The line terminals of a breaker stay live at up to 600 V even when it is off. Please design the cover that keeps fingers and tools off them from the front.

Positions are from the middle of the case's line end, on its front face. The case is 104 mm wide. A recess 0.8 mm deep runs across its full width, from the end to 27 mm back, and is open at both sides. Three leads enter at 35 mm pitch, and the centre lines of their bends reach 15 mm beyond the end. 

A flat steel plate, 52 to 64 mm wide, lies across the recess and runs 17 mm past the end. Two M4 screws pass through plate and case at 17.5 mm either side of centre, 19.5 mm back. The tip of another M4 screw comes through the plate on the centre line, 10 mm beyond the end.

The cover goes in sideways under that plate, after the leads are clamped and before the two screws. 3,000 a year.

Everything here is flat, so the shield is a flat sheet. Vulcanised fibre insulates, is tough enough to overhang without ribs, and can be cut with a simple steel-rule die, which suits 3,000 a year.

The sheet is 0.8 mm thick, the depth of the recess. It can slide in from the side, and the steel plate still lies flat on the case.

It is 103 mm wide, so it covers all three terminals and stays within the case's sides. It starts 26.8 mm back from the line end and runs 22 mm past it. That is 7 mm more than the centre lines of the lead bends.

Two 4.5 mm holes take the breaker's M4 screws, which then keep the shield from sliding out again. A 6 mm hole on the centre line clears the tip of the third screw with 1 mm all round, so that screw need not line up exactly with the sheet.

CAD program (build123d, mm):

```python
"""Line shield. X = Y = 0 is the middle of the breaker's case, whose line end is at Y = 80; Z = 0 is the floor of the recess, 0.8 below the case's front face."""

from build123d import *

def four(u, v):
    return [(-u, -v), (u, -v), (-u, v), (u, v)]


FIBRE = 0.8
PLAY = 0.2
CLEAR = {2.9: 3.2, 3: 3.4, 3.5: 3.8, 4: 4.5, 5: 5.5, 6: 6.6}  # clearance holes
STANDOFF_PITCH = 121
CASE_W = 104
POLE_PITCH = 35
MOUNT_SCREWS = four(POLE_PITCH / 2, STANDOFF_PITCH / 2)
SHIELD_Y = (53, 102)
OPERATOR_SCREW = (0, 90)


def outline(*corners):
    """A polygon; a corner (u, v, radius) is rounded."""
    if sum(a[0] * b[1] - a[1] * b[0] for a, b in zip(corners, corners[1:] + corners[:1])) < 0:
        corners = corners[::-1]
    with BuildSketch() as sketch:
        Polygon(*[corner[:2] for corner in corners], align=None)
        for u, v, *radius in corners:
            if radius and radius[0]:
                fillet(sketch.vertices().sort_by_distance((u, v, 0))[0], radius[0])
    return sketch.sketch


def rect(u0, u1, v0, v1, radius=0):
    return outline((u0, v0, radius), (u1, v0, radius), (u1, v1, radius), (u0, v1, radius))


def discs(d, *centres):
    with BuildSketch() as sketch:
        with Locations(*(centres or [(0, 0)])):
            Circle(d / 2)
    return sketch.sketch


def pad(sketch, start, end, on=Plane.XY, draft=0, mode=Mode.ADD):
    """Extrudes a sketch between two coordinates of the axis square to its plane; draft narrows it toward the end."""
    if on == Plane.XZ:
        start, end = -start, -end
    prism = extrude(sketch, abs(end - start), taper=draft, mode=Mode.PRIVATE)
    add(on.offset(start).location * (prism if end > start else prism.mirror(Plane.XY)), mode=mode)


def cut(sketch, start, end, on=Plane.XY, draft=0):
    pad(sketch, start, end, on, draft, Mode.SUBTRACT)


with BuildPart() as shield:
    pad(rect(-CASE_W / 2 + 0.5, CASE_W / 2 - 0.5, SHIELD_Y[0] + PLAY, SHIELD_Y[1]), 0, FIBRE)
    cut(discs(CLEAR[4], *MOUNT_SCREWS[2:]), 0, FIBRE)
    cut(discs(6, OPERATOR_SCREW), 0, FIBRE)

result = shield.part
```
